This is the front half of a welding robot's forearm. It carries the wrist and its two motors.

Datum: the wrist centre; b backward along the roll axis, r to the right, z up.

- Neck, at b 370: 90 mm spigot; seven M6 and, on top, a 6 mm dowel on a 107 mm circle.
- Wrist gearbox: seat at r 85, axis across; body 74, flange 95 × 8, twelve M3 on 84. The wrist swings left of r 76.
- Motors, 60 mm square and 130 long, at z 101, b 223 and 293. Their plates stand on a face at r 96, the rear one on 13 mm spacers, three M4 each; belts run outside it to the gearbox.
- Covers close the belts at r 116 and the motors at r 4.
- An 18 mm cable runs free along the roll axis.
- Load: 60 N, 305 mm ahead of the centre, any direction; 74 N m wrist peak.
- Spatter. 400 a year.

The cable needs the middle and the belts need the right, so the wrist hangs on one prong on the right and the left stays open. Collar, prong and motor box form one casting: A356 in sand on one core, aged to T6, then milled from three sides. Only the dot that marks the wrist's zero is drilled from the front.

The prong is a tray: a floor 20 mm thick, with rims 9.2 to 9.6 mm wide round the belts' pocket. Its weak way is sideways. At 100 mm behind the wrist axis the floor alone sees 60 × 405 / (100 × 20² / 6) = 3.6 MPa, so stiffness governs, not strength. The floor's thickness also gives the motor plates' M4 threads 11 mm of depth.

A round boss, 110 mm across, surrounds the gearbox's seat. A gusset joins the prong to the collar, which is 12 mm thick under the neck's screws.

The motor box has walls of 5 to 6.5 mm and opens to the left, where the motors' ends stand out into their cover. It lies above the cable's way.

CAD program (CadQuery, mm):

```python
"""Forearm body. The origin lies on the roll axis, 1025 behind the wrist centre; x looks left, y backward, z up: b = y + 1025, r = -x.
J5 is the wrist's swing, J6 the tool's turn."""

import math
import cadquery as cq

FOREARM_LENGTH = 1025  # from the origin forward to the wrist centre, along the roll axis
DRAFT = 1.5  # of cast walls
STOCK = 3  # on cast faces that are machined
LEAD_IN = 0.5  # chamfer of seats and pilots
FLOATING = 0.03  # the play of a dowel in the part that comes off
PITCH = {3: 0.5, 4: 0.7, 5: 0.8, 6: 1, 8: 1.25, 10: 1.5, 12: 1.75}
CLEARANCE = {3: 3.4, 4: 4.5, 5: 5.5, 6: 6.6, 8: 9, 10: 11, 12: 13.5}
DRILL_POINT = 140
DOWELS = {10: 20, 6: 16, 4: 10}  # the length of each size; half of it stands in each part
DOT_MARK = 3
DOT_DEEP = 1.5
WAYS = {"+X": cq.Vector(1, 0, 0), "-X": cq.Vector(-1, 0, 0), "+Y": cq.Vector(0, 1, 0), "-Y": cq.Vector(0, -1, 0)}


def plane(way, level):
    if way[-1] == "X":
        return cq.Plane.named("YZ", (level, 0, 0))
    return cq.Plane.named("XZ", (0, level, 0))


def spot(way, level, at=(0, 0)):
    """The place on a face whose z looks out of it."""
    face = plane(way, level)
    return cq.Plane(face.toWorldCoords(at), face.xDir, WAYS[way]).location


def polar(radius, angle, centre=(0, 0)):
    return centre[0] + radius * math.cos(math.radians(angle)), centre[1] + radius * math.sin(math.radians(angle))


def ring(pcd, count, start=0, centre=(0, 0)):
    return [polar(pcd / 2, start + 360 * k / count, centre) for k in range(count)]


def shape(*points):
    """A flat outline through (u, v) or (u, v, corner radius)."""
    area = sum(a[0] * b[1] - b[0] * a[1] for a, b in zip(points, points[1:] + points[:1]))
    corners = [cq.Vector(p[0], p[1], 0) for p in (points if area > 0 else points[::-1])]
    face = cq.Face.makeFromWires(cq.Wire.makePolygon(corners, close=True))
    for u, v, radius in (p for p in points if len(p) == 3 and p[2]):
        corner = min(face.Vertices(), key=lambda vertex: math.hypot(vertex.X - u, vertex.Y - v))
        face = face.fillet2D(radius, [corner])
    return face


def oblong(u0, u1, v0, v1, radius=0):
    return shape((u0, v0, radius), (u1, v0, radius), (u1, v1, radius), (u0, v1, radius))


def inset(outline, by):
    return cq.Face.makeFromWires(outline.outerWire().offset2D(-by)[0])


def lofted(axis, sections):
    """A ruled body through (level, outline) sections."""
    wires = [outline.moved(plane(axis, level).location).outerWire() for level, outline in sections]
    return cq.Workplane(obj=cq.Solid.makeLoft(wires, True))


def flat(way, level, outline, rise=STOCK + 1):
    """A milled face or pocket floor: all that stands up to rise above it, inside the outline, is cut away."""
    face = outline.moved(plane(way, level).location)
    return cq.Workplane(obj=cq.Solid.extrudeLinear(face, WAYS[way] * rise))


def prism(outline, axis, start, end, draft=0):
    """Extrudes an outline along an axis from one level to another; with draft it narrows toward the end."""
    if draft:
        last = inset(outline, abs(end - start) * math.tan(math.radians(draft)))
        return lofted(axis, [(start, outline), (end, last)])
    return flat(("+" if end > start else "-") + axis, start, outline, abs(end - start))


def turned(way, level, points, section):
    """Revolves a section of (radius, height) points, and sets it on a face at each of the points."""
    tool = cq.Workplane("XZ").polyline(section).close().revolve(360, (0, 0, 0), (0, 1, 0)).val()
    return cq.Workplane().newObject([tool.moved(spot(way, level, p)) for p in points])


def bore(way, level, d, depth, at=(0, 0)):
    """A round seat from its mouth at level down to its shoulder."""
    r = d / 2
    return turned(way, level, [at], [(0, 0), (r + LEAD_IN, 0), (r, -LEAD_IN), (r, -depth), (0, -depth)])


def holes(way, level, points, d, depth, mouth=()):
    """Drilled holes of diameter d; mouth, a thread or a ream, is (diameter, depth)."""
    r = d / 2
    tip = depth + r / math.tan(math.radians(DRILL_POINT / 2))
    top = [(mouth[0] / 2, 0), (mouth[0] / 2, -mouth[1]), (r, -mouth[1])] if mouth else [(r, 0)]
    return turned(way, level, points, [(0, 0), *top, (r, -depth), (0, -tip)])


def tapped(way, level, points, size, depth):
    pitch = PITCH[size]
    return holes(way, level, points, round(size - pitch + 0.01, 1), depth + 2 * pitch, (size, depth))


def cleared(way, level, points, size, wall):
    return holes(way, level, points, CLEARANCE[size], wall + 1)


def dowelled(way, level, points, size, play=0):
    """Reamed holes for dowels, which are pressed into the part that has no play."""
    depth = DOWELS[size] / 2 + bool(play)
    return holes(way, level, points, size - 0.2, depth + 1, (size + play, depth))


def dot_mark(way, level, at):
    return holes(way, level, [at], DOT_MARK, DOT_DEEP)


BELT_PITCH = 5


def pitch_radius(teeth):
    return teeth * BELT_PITCH / (2 * math.pi)


def belt_centres(teeth, small, large):
    """The distance between the pulleys of an endless belt."""
    step, free = pitch_radius(large) - pitch_radius(small), (teeth - (small + large) / 2) * BELT_PITCH
    return (free + math.sqrt(free**2 - 8 * step**2)) / 4


# A hollow strain wave unit, from its catalogue sheet
WAVE_20_FLANGE_D = 95
WAVE_20_PCD = 84
WAVE_20_BODY_D = 74
WAVE_SCREWS = 12
PLATE_SLOTS = [(-42, 12), (-20, -42), (20, -42)]
MOTOR_WINDOW = (72, 66)
NECK_END = -655
NECK_SPIGOT = 90
NECK_END_PCD = 107
NECK_END_SCREWS = [polar(NECK_END_PCD / 2, angle) for angle in (0, 45, 135, 180, 225, 270, 315)]
NECK_END_DOWELS = [polar(NECK_END_PCD / 2, 90)]
WRIST_AT = (-FOREARM_LENGTH, 0)
PRONG_IN, PRONG_OUT, PRONG_FLOOR, PRONG_RIM, PRONG_END, PRONG_BOSS_D = -76, -116, -96, 10, 48, 110
COLLAR_R, COLLAR_FRONT = 68, -667
BOX_REAR = -668
BOX_FRONT = -854
BOX_LOW = 60
BOX_HIGH = 147
BOX_END = -4
BOX_WALL = 5
J5_SEAT = -85
J5_BELT, J6_BELT = belt_centres(123, 20, 30), belt_centres(149, 20, 30)
WRIST_MOTOR_Z = 101
J5_MOTOR_AT, J6_MOTOR_AT = ((-FOREARM_LENGTH + math.sqrt(centres**2 - WRIST_MOTOR_Z**2), WRIST_MOTOR_Z) for centres in (J5_BELT, J6_BELT))
J5_PLATE_SCREWS, J6_PLATE_SCREWS = ([(y + side * u, z + v) for u, v in PLATE_SLOTS] for (y, z), side in ((J5_MOTOR_AT, 1), (J6_MOTOR_AT, -1)))
J5_CASE_SCREWS = ring(WAVE_20_PCD, WAVE_SCREWS, 0, WRIST_AT)
PRONG_UPPER, PRONG_LOWER = 27, 17  # slopes of the prong's edges, degrees
FOREARM_TOOLING = [(-686, -52), (-750, 6), *ring(34, 2, 90, WRIST_AT)]  # in the gusset, and in the metal that the bore of J5 removes


def prong(inward):
    """The outline of the prong and its cover, drawn in by some millimetres."""
    r = PRONG_END - inward
    top, bottom = polar(r, 90 + PRONG_UPPER, WRIST_AT), polar(r, 270 + PRONG_LOWER, WRIST_AT)
    high, rear = BOX_HIGH - inward, BOX_REAR - inward
    knee = top[0] + (high - top[1]) / math.tan(math.radians(PRONG_UPPER))
    heel = (-805, bottom[1] + (-805 - bottom[0]) * math.tan(math.radians(PRONG_LOWER)))
    corners = [top, (knee, high, 30 - inward), (rear, high, 18 - inward), (rear, heel[1] + 6, 22 - inward), (*heel, 60 + inward), bottom]
    middle = cq.Vector((top[0] + bottom[0]) / 2, (top[1] + bottom[1]) / 2, 0)
    straight = [edge for edge in shape(*corners).Edges() if (edge.Center() - middle).Length > 1]
    end = cq.Edge.makeThreePointArc(*(cq.Vector(*p, 0) for p in (top, polar(r, 195, WRIST_AT), bottom)))
    return cq.Face.makeFromWires(cq.Wire.assembleEdges([*straight, end]))


SIDE_SCREWS = [
    (BOX_REAR - 9, BOX_HIGH - 9),
    (-760, BOX_HIGH - 5),
    (-836, BOX_HIGH - 5.5),
    polar(105, PRONG_UPPER, polar(PRONG_END - 5, 90 + PRONG_UPPER, WRIST_AT)),
    polar(PRONG_END - 5, 195, WRIST_AT),
    polar(105, PRONG_LOWER, polar(PRONG_END - 5, 270 + PRONG_LOWER, WRIST_AT)),
    (-790, 23),
    (BOX_REAR - 5, 60),
]
MOTOR_BOX = shape((BOX_REAR, BOX_LOW, 10), (BOX_REAR, BOX_HIGH, 10), (BOX_FRONT, BOX_HIGH, 26), (BOX_FRONT, BOX_LOW, 26))
END_COVER_SCREWS = [(BOX_REAR - 10, BOX_HIGH - 10), (-767, BOX_LOW + 8), (BOX_FRONT + 13, BOX_HIGH - 14)]
BOX_BLEND = [(0, 14), (2, 7), (7, 2), (16, -2)]  # from the prong into the box's front: out from the one, and from the other


def forearm_collar():
    """Trimmed between two roofs that fall away from the parting, which gives its end faces their draft."""
    half = 2 * COLLAR_R + 12
    fall = half * math.tan(math.radians(1.1))
    low, high = COLLAR_FRONT - 4.6, NECK_END + 4.6
    roofs = (
        cq.Workplane("XY")
        .polyline([
            (PRONG_IN, low), (PRONG_IN + half, low + fall), (PRONG_IN + half, high - fall),
            (PRONG_IN, high), (PRONG_IN - half, high - fall), (PRONG_IN - half, low + fall),
        ])
        .close()
        .extrude(FOREARM_LENGTH, both=True)
    )
    outline = shape((PRONG_IN, -COLLAR_R - 2), (COLLAR_R, -COLLAR_R + 1, COLLAR_R - 2), (COLLAR_R, COLLAR_R + 3, COLLAR_R - 2),
        (PRONG_IN, COLLAR_R + 6))
    return prism(outline, "Y", NECK_END + 8, COLLAR_FRONT - 8).intersect(roofs)


def forearm_outside():
    """Parted at the prong's inner face."""
    boss = (
        cq.Workplane("XY", origin=(0, *WRIST_AT))
        .polyline([
            (PRONG_OUT + 4, 0), (PRONG_OUT + 4, PRONG_BOSS_D / 2 - 1), (PRONG_IN, PRONG_BOSS_D / 2),
            (PRONG_IN + 1, PRONG_BOSS_D / 2 - 0.1), (PRONG_IN + 1, 0),
        ])
        .close()
        .revolve(360, (0, 0, 0), (1, 0, 0))
        .faces("<X").edges().fillet(3)
    )
    gusset = prism(
        shape((NECK_END + 4.6, COLLAR_R + 6), (NECK_END + 4.6, -COLLAR_R - 2, 4), (-700, -COLLAR_R - 2, 50), (-800, 30), (-700, COLLAR_R + 6)),
        "X", PRONG_IN, PRONG_IN - 16, 10)
    blend = lofted("X", [(PRONG_IN + rise, oblong(BOX_FRONT - reach, BOX_FRONT + 50, BOX_LOW + 1 + rise / 20, BOX_HIGH - 14 - rise / 20, 24))
        for rise, reach in BOX_BLEND])
    return (
        prism(prong(0), "X", PRONG_IN, PRONG_OUT - STOCK, 1.1)
        .union(boss)
        .union(gusset)
        .union(prism(MOTOR_BOX, "X", PRONG_IN, BOX_END + STOCK, 1.1))
        .union(prism(MOTOR_BOX, "X", PRONG_IN, PRONG_IN - 4, 20))
        .union(blend)
        # fills the corner at the collar
        .union(prism(oblong(BOX_REAR - 12, BOX_REAR + 2, BOX_LOW - 0.3, BOX_LOW + 12, 2), "X", PRONG_IN, BOX_END + STOCK, 1.1))
        .union(forearm_collar())
    )


def forearm_core():
    """The belt's pocket and the motor box, with prints at both ends."""
    window = oblong(J5_MOTOR_AT[0] - 35, J6_MOTOR_AT[0] + 35, WRIST_MOTOR_Z - MOTOR_WINDOW[1] / 2, WRIST_MOTOR_Z + MOTOR_WINDOW[1] / 2, 6)
    bosses = (
        cq.Workplane("YZ", origin=(PRONG_IN - 2, 0, 0))
        .pushPoints(END_COVER_SCREWS)
        .circle(11 / 2)
        .extrude(BOX_END + STOCK - (PRONG_IN - 2))
    )
    return (
        prism(prong(PRONG_RIM + 2), "X", PRONG_FLOOR - STOCK, PRONG_OUT - 25, DRAFT)
        .union(prism(window, "X", PRONG_FLOOR - 5, PRONG_IN))
        .union(prism(inset(MOTOR_BOX, BOX_WALL + 1.5), "X", PRONG_IN - 2, BOX_END + 30))
        .cut(bosses)
    )


FOREARM_BODY = {
    "tooling holes": holes("+X", PRONG_IN + 1, FOREARM_TOOLING, 6.8, 26),
    "cover face": flat("-X", PRONG_OUT, oblong(-FOREARM_LENGTH - 55, BOX_REAR + 5, -55, BOX_HIGH + 5)),
    "belt pocket": flat("-X", PRONG_FLOOR, prong(PRONG_RIM), PRONG_FLOOR - PRONG_OUT),
    "plate screws": tapped("-X", PRONG_FLOOR, J5_PLATE_SCREWS + J6_PLATE_SCREWS, 4, 11),
    "cover screws": tapped("-X", PRONG_OUT, SIDE_SCREWS, 4, 12),
    "box end": flat("+X", BOX_END, oblong(BOX_FRONT - 12, COLLAR_FRONT, BOX_LOW - 26, BOX_HIGH + 12, 10), COLLAR_R - BOX_END),
    "end cover screws": tapped("+X", BOX_END, END_COVER_SCREWS, 4, 12),
    "boss face": cq.Workplane("YZ", origin=(PRONG_IN - 2, *WRIST_AT)).circle((PRONG_BOSS_D + 8) / 2).extrude(STOCK + 1),
    "J5 flange room": bore("+X", PRONG_IN - 2, WAVE_20_FLANGE_D + 1, PRONG_IN - 2 - J5_SEAT, WRIST_AT),
    "J5 case seat": bore("+X", J5_SEAT, WAVE_20_BODY_D, 15, WRIST_AT),
    "J5 case screws": tapped("+X", J5_SEAT, J5_CASE_SCREWS, 3, 8),
    "collar face": flat("+Y", NECK_END, oblong(-110, 82, -84, 88, 12), 6),
    "collar seat": bore("+Y", NECK_END, NECK_SPIGOT, 23),
    "collar screws": cleared("+Y", NECK_END, NECK_END_SCREWS, 6, 22),
    "collar dowel": dowelled("+Y", NECK_END, NECK_END_DOWELS, 6, FLOATING),
    "J5 zero mark": dot_mark("-Y", -FOREARM_LENGTH - PRONG_BOSS_D / 2, (PRONG_IN - 7, 0)),
    "collar front": flat("+X", -60, oblong(COLLAR_FRONT - 22, COLLAR_FRONT, -88, 56, 10), COLLAR_R + 62),
}

body = forearm_outside().cut(forearm_core())
for feature in FOREARM_BODY.values():
    body = body.cut(feature)

result = body
```
